- Closed housing between a robot's lower arm and forearm; it also holds the roll motor, valves and cable plugs.
- Datum: roll axis, at the point above the elbow axis, which runs crosswise 40 mm below.
- Elbow axis, near end: reducer flange 95 × 8, seated 51 from the middle; body 74; twelve M3 on 84. Far end: bearing 78 × 10, outer face at 68.5.
- Roll axis: reducer flange 84 × 7, seated 63 ahead; body 64; twelve M3 on 74. The forearm starts 75 ahead.
- Lower arm: cheeks 143 apart; its box starts 107 below the elbow axis. Swing: 70° down to 190° up.
- Roll motor plate: face 18.5 ahead, two M4, 66 below, 14 near and 38 far of the middle.
- Rear cover: 50 behind, M4 at ±52, 78 below, and ±53, 27 above.
- Valve block 56 × 22 × 22 on the far wall.
- Top: M8 lifting threads, 28 kg.
- Small fittings: two cable brackets inside, each on two M4 8.5 apart; hose saddle on top, M4; earth screw at the back, M4; 4 mm setting pin through the far cheek, 33 behind and 33 above the elbow axis.
- Peak 96 N m.
- 1,500 yearly.

Two reducer seats at right angles, in a box that must open at the back, call for a cored casting. It is sand cast in A356 on its side, with 5 mm side walls, and milled from five sides.

- The crosswise drum is 137 mm long and about 106 mm across. That leaves about 4 mm of wall round the 96 mm recess for the elbow reducer, but only 2 mm at the back, where the rear face is milled straight across the drum. The reducer's flange has 0.5 mm of play there, so this strip carries no load.
- The box itself is only 118 mm wide, well inside the cheeks.
- In front it runs out into a round nose, 100 mm across. Its face stands 73 mm ahead and leaves 2 mm to the turning forearm.
- The bearing seat is bored to 77.97 mm for a press fit.
- Cast posts carry the motor plate and two cable brackets. Only their ends are milled, so no loose blocks are needed inside.
- Four bosses, 16 mm across, give the M8 threads 17 mm of depth where the roof alone has about 5.
- A ridge of the bosses' full height, about 19 mm wide, joins each pair through the parting, and the hose pad runs on to the middle of the box. Standing alone, bosses and pad would lock the pattern in the sand: with their machining stock they stand up to 7 mm proud of the top, across the draw. With the elbow swung 190° up, the front ridge clears the lower arm's box by 3.5 mm.
- The valve block's middle lies 20 mm above the roll axis, so that its top clears the cast lower ends of the two far bosses by 2 mm; at 22 mm it would touch them. The far cable bracket's post ends 1 mm below the block, and the cables tied under that bracket pass the roll motor 1 mm off. The hoses from the block to the saddle on top need up to 2 mm more length at this height, which is asked of the harness's designer.
- The rear opening is 91 mm wide, so motor, belt and plugs come out that way.

The model, in CadQuery:

```python
"""Elbow. J2 is the shoulder axis, J3 the elbow axis and J4 the roll axis; -x is ahead and +y is the far side."""

import math
import cadquery as cq


class Hollow:
    def __init__(self, flange, pcd, body, depth, out):
        self.flange, self.pcd, self.body, self.depth, self.out = flange, pcd, body, depth, out


ELBOW_RISE = 40
DRAFT, STOCK, WALL = 1, 1.5, 5  # sand castings: draft, machining stock, wall
LEAD = 0.5  # lead-in chamfer of seats and spigots
PITCH = {2.5: 0.45, 3: 0.5, 4: 0.7, 5: 0.8, 6: 1, 8: 1.25, 10: 1.5}
CLEAR = {3: 3.4, 4: 4.5, 5: 5.5, 6: 6.6, 8: 9}
SIZE_20 = Hollow(flange=95, pcd=84, body=74, depth=25.5, out=19)
SIZE_17 = Hollow(flange=84, pcd=74, body=64, depth=28.5, out=20)
INPUT_END = 6
FLANGE_SCREWS = 12
J4_BELT_FACE = 10  # the width of its pulleys
SEAT_6812 = (round(0.9996 * 78, 2), 10)  # N7 where pressed
ZERO_PIN = 4
ZERO_DEPTH = 4
DRUM_HALF = 70
DRUM_END = 68.5
SUPPORT_SHOULDER = 72
ZERO_R, ZERO_ANGLES = 47, (-45, 45)  # setting-pin holes: radius, and angles for J2 and J3; that of J3 is in the drum's far end
ELBOW_HALF, ELBOW_TOP, ELBOW_BACK, ELBOW_LOW, ELBOW_FRONT, ELBOW_DRUM_R = 59, 51.5, 50, -86, -48, 53
HUMP_X, HUMP_R, CROWN_EDGE, KEEL_EDGE = 18, 46, 11, 5  # the top rolls over to the cover from here; radii of the upper and lower edges
NOSE_R, NOSE_FROM, NOSE_FACE, J4_SEAT, BROW_R = 50, -64, -73, -63, 24
EYE_X, EYE_Y, EYE_Z, EYE_BOSS, EYE_RIDGE = (-42, 11), (-47, 35), 56, 16, (18, 7)  # a ridge joins each pair of bosses through the parting, so that the pattern draws
EYES = [(x, y) for x in EYE_X for y in EYE_Y]
HOOD_HALF = 48
HOOD_TOP = 29
LOOM_PAD, LOOM_PAD_D = (-10, EYE_Y[1], 52), 18  # between the far bosses, for the saddle of the tool's hoses
HOOD_SCREWS = [(s * y, z) for s in (-1, 1) for y, z in ((52, -78), (53, 27))]
J4_MOTOR_Y = 12
J4_EARS = (26, -66)
ELBOW_EARTH = (-39, 6)
POST_WIDTH, POST_DEEP, POST_STEP, POST_RUN = 12, 11, 2.5, 5  # cast posts carry the J4 motor and two harness brackets
VALVE_X = -10
VALVE_Z = 20  # the block's middle; its top is 2 mm under the cast ends of the far bosses
VALVE_SCREWS = (-24, 13)
EXHAUSTS = [(-15.5, -5), (-15.5, 5)]
GRIPPER_PORTS = [(-5.5, 0), (4.5, 0)]
CUP_PORT = (22, 0)
VALVE_PORTS = [*EXHAUSTS, *GRIPPER_PORTS, CUP_PORT]
J4_BELT_X = J4_SEAT + SIZE_17.depth + INPUT_END + 3
J4_PLATE_X = J4_BELT_X + J4_BELT_FACE / 2 + 2
BRACKET_HOLES = (10.5, 19)
CAP_WALL = 1.5
WRIST_BUNDLE = 8
X, Y, Z = cq.Vector(1, 0, 0), cq.Vector(0, 1, 0), cq.Vector(0, 0, 1)


def at(origin, out):
    """A plane whose z points out of a face."""
    return cq.Plane(origin=origin, xDir=Y if abs(out.x) > 0.99 else X, normal=out)


def side(y):
    """The workplane at y, drawn in x and z; it faces -y."""
    return cq.Workplane("XZ", origin=(0, y, 0))


def polar(radius, degrees):
    return radius * math.cos(math.radians(degrees)), radius * math.sin(math.radians(degrees))


def circle_of(pcd, count):
    return [polar(pcd / 2, 360 * k / count) for k in range(count)]


def drill(body, *sets):
    """Cuts sets of holes into a body. A blind thread has three pitches of core hole under it."""
    for place, points, diameter, deep, kind in sets:
        steps = [(diameter, deep)]
        if kind == "tapped":
            steps.append((diameter - PITCH[diameter], deep + 3 * PITCH[diameter]))
        if kind == "reamed blind":
            steps.append((diameter - 0.2, deep + 1))
        for d, depth in steps:
            body = body.cut(cq.Workplane(place).workplane(offset=0.6).pushPoints(points).circle(d / 2).extrude(-depth - 0.6))
    return body


def rounded(wire, corners):
    """A sketch of the area in a wire, with its (x, y, radius) corners rounded."""
    sketch = cq.Sketch().face(wire)
    for x, y, radius in corners:
        sketch = sketch.vertices(cq.selectors.NearestToPointSelector((x, y, 0))).fillet(radius).reset()
    return sketch


def outline(points):
    """A polygon; a third number rounds that corner."""
    wire = cq.Workplane().polyline([p[:2] for p in points]).close().val()
    return rounded(wire, [p for p in points if len(p) > 2])


def turned(points, place=at((0, 0, 0), Z)):
    """A solid of revolution about the z of place, from (radius, z) corners; a third number rounds the corner."""
    section = cq.Plane(origin=place.origin, xDir=place.xDir, normal=-place.yDir)
    return cq.Workplane(section).placeSketch(outline(points)).revolve(360, (0, 0, 0), (0, 1, 0))


def drafted(sketch, half):
    """A side view drawn out to both sides of the parting y = 0, with draft."""
    return side(0).placeSketch(sketch).extrude(half, taper=DRAFT).mirror("XZ", union=True)


def blend(body, solid, radius):
    """Adds a solid to a body, with a fillet in the corner where the two meet."""
    old = cq.Compound.makeCompound(body.edges().vals() + solid.edges().vals())

    def is_new(edge):
        return cq.Vertex.makeVertex(*edge.positionAt(0.5).toTuple()).distance(old) > 0.01

    return body.union(solid).edges().filter(is_new).fillet(radius)


def bore(place, *steps):
    """What a boring tool takes from the face at place: (diameter, depth) steps, each with its lead-in."""
    points, top = [(0, 4), (steps[0][0] / 2 + LEAD, 4)], 0
    for d, depth in steps:
        points += [(d / 2 + LEAD, -top), (d / 2, -top - LEAD), (d / 2, -depth)]
        top = depth
    return turned(points + [(0, -top)], place)


def skim(place, length=400, width=400):
    """What a face mill takes off above place."""
    return cq.Workplane(place).rect(length, width).extrude(12)


def drum_seat(unit):
    """The steps in a drum's near face that take a reducer's flange and body."""
    deep = unit.out - DRUM_HALF + DRUM_END
    return (unit.flange + 1, deep), (unit.body, deep + 15)


def leg(hypotenuse, other):
    return math.sqrt(hypotenuse**2 - other**2)


J3_UNIT = at((0, SIZE_20.out - DRUM_HALF, -ELBOW_RISE), -Y)
J4_UNIT = at((J4_SEAT, 0, 0), -X)
ELBOW_REAR = at((ELBOW_BACK, 0, 0), X)
EYE_FACE = at((0, 0, EYE_Z), Z)
VALVE = at((VALVE_X, ELBOW_HALF, VALVE_Z), Y)
J4_POSTS = [(J4_MOTOR_Y + s * J4_EARS[0], J4_EARS[1]) for s in (-1, 1)]
ELBOW_BRACKETS = [(-12.5, 35, -17), (9, 0, CAP_WALL + WRIST_BUNDLE / 2)]  # on the far side above J3, and on the J4 axis
# face, run, web_at, web, deep
POSTS = [*(((J4_PLATE_X, y, z), POST_RUN, (y, z - 11), (POST_WIDTH, 22), 28) for y, z in J4_POSTS),
         *(((x, y, z + sum(BRACKET_HOLES) / 2), BRACKET_HOLES[1] - BRACKET_HOLES[0], *web, POST_DEEP)
           for (x, y, z), web in zip(ELBOW_BRACKETS, (((46, -2), (22, 16)), ((0, 36), (POST_WIDTH, 24)))))]
# place, points, diameter, depth, kind: plain, reamed blind, tapped or tapped through
ELBOW_HOLES = {
    "J3 reducer": (J3_UNIT, circle_of(SIZE_20.pcd, FLANGE_SCREWS), 3, 9, "tapped"),
    "J4 reducer": (J4_UNIT, circle_of(SIZE_17.pcd, FLANGE_SCREWS), 3, 8, "tapped"),
    "hood": (ELBOW_REAR, HOOD_SCREWS, 4, 8, "tapped"),
    "eye": (EYE_FACE, EYES, 8, 17, "tapped"),  # the last turn is the tap's lead
    "saddle": (at(LOOM_PAD, Z), [(0, 0)], 4, WALL + 2, "tapped through"),
    "valve": (VALVE, [(x, 0) for x in VALVE_SCREWS], CLEAR[4], WALL + 1, "plain"),
    "air": (VALVE, VALVE_PORTS, 9, WALL + 1, "plain"),
    "motor plate": (at((J4_PLATE_X, 0, 0), X), J4_POSTS, 4, 11, "tapped"),
    "J3 bracket": (at(ELBOW_BRACKETS[0], X), [(0, z) for z in BRACKET_HOLES], 4, POST_DEEP, "tapped through"),
    "J4 bracket": (at(ELBOW_BRACKETS[1], X), [(0, z) for z in BRACKET_HOLES], 4, POST_DEEP, "tapped through"),
    "earth": (ELBOW_REAR, [ELBOW_EARTH], 4, 9, "tapped through"),
    "zero": (at((0, DRUM_END, -ELBOW_RISE), Y), [polar(ZERO_R, -ZERO_ANGLES[1])], ZERO_PIN, ZERO_DEPTH, "reamed blind"),
}


def elbow_outline(front, back, inset, keel):
    """The side view: a level top that rolls over in one arc to the back; keel has the two lower corners, each with its radius."""
    top, radius = ELBOW_TOP - inset, HUMP_R - inset
    end = (back, top - radius + leg(radius, back - HUMP_X))
    wire = (
        cq.Workplane()
        .polyline([end, (back, keel[0][1]), *(corner[:2] for corner in keel), (front, top), (HUMP_X, top)])
        .tangentArcPoint(end, relative=False)
        .close()
        .val()
    )
    return rounded(wire, [corner for corner in keel if corner[2]])


def eye_boss():
    """It flares into the top; its face has stock."""
    r = EYE_BOSS / 2
    return turned([(0, -18), (r + 1.6, -18), (r + 1.6, -7), (r + 0.1, -4, 3), (r, STOCK), (0, STOCK)])


def elbow_outside():
    back, end = ELBOW_BACK + STOCK + 1, DRUM_END + STOCK
    elbow = (
        side(0)
        .placeSketch(elbow_outline(ELBOW_FRONT - 4, HUMP_X + HUMP_R, 0, [(-14, ELBOW_LOW - 1, 20), (ELBOW_FRONT - 4, -52, 0)]))
        .extrude(ELBOW_HALF, taper=DRAFT)
        .faces("<Y").edges().filter(lambda e: e.Center().z > HOOD_TOP or e.Center().x > ELBOW_BACK).fillet(CROWN_EDGE)
        .faces("<Y").edges().filter(lambda e: e.Center().z < -60).fillet(KEEL_EDGE)
        .mirror("XZ", union=True)
        .intersect(drafted(outline([(ELBOW_FRONT, 70), (back, 70), (back, -110), (ELBOW_FRONT, -110)]), ELBOW_HALF + 5))
    )
    drum = turned([(0, -end), (ELBOW_DRUM_R - 0.6, -end), (ELBOW_DRUM_R + 0.6, 0), (ELBOW_DRUM_R - 0.6, end), (0, end)], at((-0.5, 0, -ELBOW_RISE), -Y))
    elbow = blend(elbow, drum, 3)

    # the box runs out into the round nose, and keeps a flat brow over it
    sections = [
        outline([(0, top), (half, top - 1.1, brow), (half, 1.1 - low, chin), (0, -low)]).moved(cq.Location((0, 0, x)))
        for x, half, top, brow, low, chin in (
            (ELBOW_FRONT + 1.2, ELBOW_HALF - 0.1, ELBOW_TOP - 0.1, CROWN_EDGE + 0.3, ELBOW_TOP, 14),
            (NOSE_FROM, NOSE_R + 0.6, NOSE_R + 1, BROW_R, NOSE_R + 0.6, NOSE_R - 3),
        )
    ]
    brow = (
        cq.Workplane("YZ")
        .placeSketch(*sections)
        .loft(ruled=True)
        .mirror("XZ", union=True)
        .intersect(drafted(outline([(NOSE_FROM + 0.1, 70), (0, 70), (0, -70), (NOSE_FROM + 0.1, -70)]), ELBOW_HALF + 5))
    )
    nose = turned(
        [(0, -NOSE_FROM - 2), (NOSE_R, -NOSE_FROM - 2, 1.5), (NOSE_R, -NOSE_FACE + 5), (0, -NOSE_FACE + 5)], at((0, 0, 0), -X)
    ).intersect(drafted(outline([(NOSE_FACE - STOCK - 1, 70), (0, 70), (0, -70), (NOSE_FACE - STOCK - 1, -70)]), ELBOW_HALF))
    elbow = elbow.union(brow).union(nose)

    for x, y in EYES:
        elbow = elbow.union(eye_boss().translate((x, y, EYE_Z)))
    r = LOOM_PAD_D / 2
    elbow = elbow.union(turned([(0, 1 - WALL), (r + 0.5, 1 - WALL), (r, 0), (0, 0)]).translate((LOOM_PAD[0], LOOM_PAD[1], LOOM_PAD[2] + STOCK)))
    left, top = LOOM_PAD[0] - LOOM_PAD_D / 2 - 1, LOOM_PAD[2] + STOCK + 1
    run = outline([(left, ELBOW_TOP - 3), (left, top), (EYE_X[1], top), (EYE_X[1], ELBOW_TOP - 3)])
    elbow = elbow.union(side(0).placeSketch(run).extrude(LOOM_PAD[1] + 0.5, taper=DRAFT).mirror("XZ"))  # the pad runs on to the parting, beside the rear ridge
    wide, high = EYE_RIDGE
    for x in EYE_X:
        ridge = outline([(x - wide / 2 - 2, ELBOW_TOP - 6), (x - wide / 2, ELBOW_TOP + high), (x + wide / 2, ELBOW_TOP + high), (x + wide / 2 + 2, ELBOW_TOP - 6)])
        # from the parting to just past each boss's axis
        elbow = elbow.union(side(0).placeSketch(ridge).extrude(1 - EYE_Y[0], taper=DRAFT))
        elbow = elbow.union(side(0).placeSketch(ridge).extrude(EYE_Y[1] + 1, taper=DRAFT).mirror("XZ"))
    return elbow.union(drafted(outline([(NOSE_FACE + 1, NOSE_R - 2), (NOSE_FROM + 1, NOSE_R - 2), (NOSE_FROM + 1, NOSE_R + 3), (NOSE_FACE + 1, NOSE_R + 3)]), 4))  # zero mark


def elbow_room():
    half, seat = ELBOW_HALF - WALL, DRUM_HALF - SIZE_20.out
    room = (
        side(half)
        .placeSketch(elbow_outline(ELBOW_FRONT + 2, ELBOW_BACK - 6, WALL + 0.5, [(-12, ELBOW_LOW + 5.5, 15), (ELBOW_FRONT + 2, -48, 10)]))
        .extrude(2 * half)
        .edges().filter(lambda e: abs(e.Center().y) > half - 0.1 and e.Center().z > HOOD_TOP).fillet(CROWN_EDGE - WALL)
    )
    room = room.union(cq.Workplane("XZ", origin=(0, half, -ELBOW_RISE)).circle(ELBOW_DRUM_R - WALL - 1).extrude(2 * half))
    # rear opening
    room = room.union(cq.Workplane("YZ", origin=(30, 0, -22)).rect(2 * HOOD_HALF - 5, 112).extrude(ELBOW_BACK - 22).edges("|X").fillet(10))
    # boss of the J3 reducer
    room = room.cut(cq.Workplane("XZ", origin=(0, -seat + 13, -ELBOW_RISE)).circle(SIZE_20.flange / 2 + 3).extrude(22))
    room = room.cut(cq.Workplane(ELBOW_REAR).pushPoints(HOOD_SCREWS).circle(6).extrude(-13))
    # lug for the earth wire
    room = room.cut(cq.Workplane("YZ", origin=(ELBOW_BACK - 9, ELBOW_EARTH[0] - 7, ELBOW_EARTH[1])).slot2D(14 + 11, 11).extrude(20))
    room = room.cut(cq.Workplane(EYE_FACE).pushPoints(EYES).circle(EYE_BOSS / 2 - 0.5).extrude(-23))
    room = room.union(turned([(0, -DRUM_HALF - 6), (34, -DRUM_HALF - 6), (34, 0), (SIZE_20.body / 2 - 2, 0), (SIZE_20.body / 2 - 2, seat + STOCK), (SIZE_20.flange / 2 - 1.5, seat + STOCK),
                              (SIZE_20.flange / 2 - 1.5, DRUM_HALF + 6), (0, DRUM_HALF + 6)], at((0, 0, -ELBOW_RISE), -Y)))
    room = room.union(turned([(0, 40), (37, 40), (37, 50), (SIZE_17.body / 2 - 2, 53), (SIZE_17.body / 2 - 2, -J4_SEAT + STOCK), (SIZE_17.flange / 2 - 1.5, -J4_SEAT + STOCK),
                              (SIZE_17.flange / 2 - 1.5, -NOSE_FACE + 8), (0, -NOSE_FACE + 8)], at((0, 0, 0), -X)))
    for face, run, web_at, web, deep in POSTS:
        room = room.cut(cq.Workplane(at(face, X)).workplane(offset=STOCK).slot2D(run + POST_WIDTH, POST_WIDTH, 90).extrude(-STOCK - deep))
        room = room.cut(cq.Workplane("YZ", origin=(face[0] - POST_STEP, *web_at)).rect(*web).extrude(POST_STEP - deep))
    return room


elbow = elbow_outside().cut(elbow_room())
for face in (ELBOW_REAR, at((NOSE_FACE, 0, 0), -X), EYE_FACE, at((0, DRUM_END, 0), Y), at((0, -DRUM_END, 0), -Y)):
    elbow = elbow.cut(skim(face))
elbow = elbow.cut(bore(at((0, -DRUM_END, -ELBOW_RISE), -Y), *drum_seat(SIZE_20)))
elbow = elbow.cut(bore(at((0, DRUM_END, -ELBOW_RISE), Y), SEAT_6812, (SUPPORT_SHOULDER, 17)))
elbow = elbow.cut(bore(at((NOSE_FACE, 0, 0), -X), (SIZE_17.flange + 1, J4_SEAT - NOSE_FACE), (SIZE_17.body, J4_SEAT - NOSE_FACE + 12)))
for face, run, *_ in POSTS:
    elbow = elbow.cut(skim(at(face, X), POST_WIDTH + 1, run + POST_WIDTH + 1))
reach = LOOM_PAD[1] + LOOM_PAD_D / 2  # the hose pad is milled over its whole length, up to the rear ridge
elbow = elbow.cut(skim(at((LOOM_PAD[0], reach / 2, LOOM_PAD[2]), Z), LOOM_PAD_D + 7, reach + 2))
elbow = drill(elbow, *ELBOW_HOLES.values())

result = elbow
```
